Any looseness between a servo's output gear and its angle sensor makes the output hunt. This part joins the two. Heights are from the pocket's mouth, in mm.

- Gear side: a blind pocket with rounded corners, 3.2 x 4.8 at the mouth and 2.3 deep, sides tapered inward by 5°.
- Sensor side: a plastic shaft of 3.0 diameter with two flats that leave a blade 1.6 thick. It enters on the same axis up to height 2.1.
- Turn the sensor without play in both directions. Its torque is only its own friction.
- Accept 0.1 of end float and a small offset between the axes.
- The shaft goes in blind during assembly, by light hand force.
- −15 to 70 °C, some grease nearby. 30,000 a year.

A rigid coupling would need either play or perfect alignment. A soft one can be squeezed on both sides, so this is a moulded block of polyurethane, 95 Shore A, which also stands grease.

The outside follows the pocket's 5° taper but is 0.05 mm larger in length and width, so it wedges in and stays. The slot is 1.5 mm wide for the 1.6 mm blade and grips it by 0.05 mm a side. I expect about 10 N to push it on.

Along the blade the slot is 3.3 mm long for a 3.0 mm shaft. The blade can slide 0.15 mm either way there, which takes up offset in that direction; the rubbery walls take it up in the other. The slot runs right through, so end float meets no bottom. A 0.2 mm chamfer at the mouth guides the blade in blind assembly.

CAD program (build123d, mm):

```python
"""Sensor key. Polyurethane of 95 Shore A: it turns the potentiometer without play, and goes on its blade with about 10 N."""

from build123d import *

draft_angle = 0.6
key_w, key_l, key_h, key_r, key_draft = 3.2, 4.8, 2.3, 0.8, 5  # the soft key's pocket in the gear
key_slot_l, key_grip = 3.3, 0.05  # the key grips the potentiometer's blade by so much a side, and lets it slide
blade_t = 1.6


def extrude_drafted(builder, amount, taper=draft_angle, mode=Mode.ADD):
    """Extrudes the builder's last sketch and drafts the sides about its plane."""
    plane = builder.pending_face_planes[0]
    prisms = extrude(amount=amount, mode=Mode.PRIVATE).solids()
    add([p.draft([f for f in p.faces() if abs(f.normal_at().dot(plane.z_dir)) < 0.01], plane, taper) for p in prisms], mode=mode)


def key_block(oversize=0.0):
    """The outside of the sensor key, and its pocket in the output gear."""
    with BuildPart() as block:
        with BuildSketch():
            RectangleRounded(key_w + oversize, key_l + oversize, key_r + oversize / 2)
        extrude_drafted(block, key_h, key_draft)
    return block.part


block = key_block(key_grip)
with BuildPart() as key:
    add(block)
    with BuildSketch():
        RectangleRounded(blade_t - 2 * key_grip, key_slot_l, 0.3)
    extrude(amount=key_h, mode=Mode.SUBTRACT)
    chamfer(key.faces().sort_by(Axis.Z)[0].inner_wires()[0].edges(), 0.2)

result = key.part
```
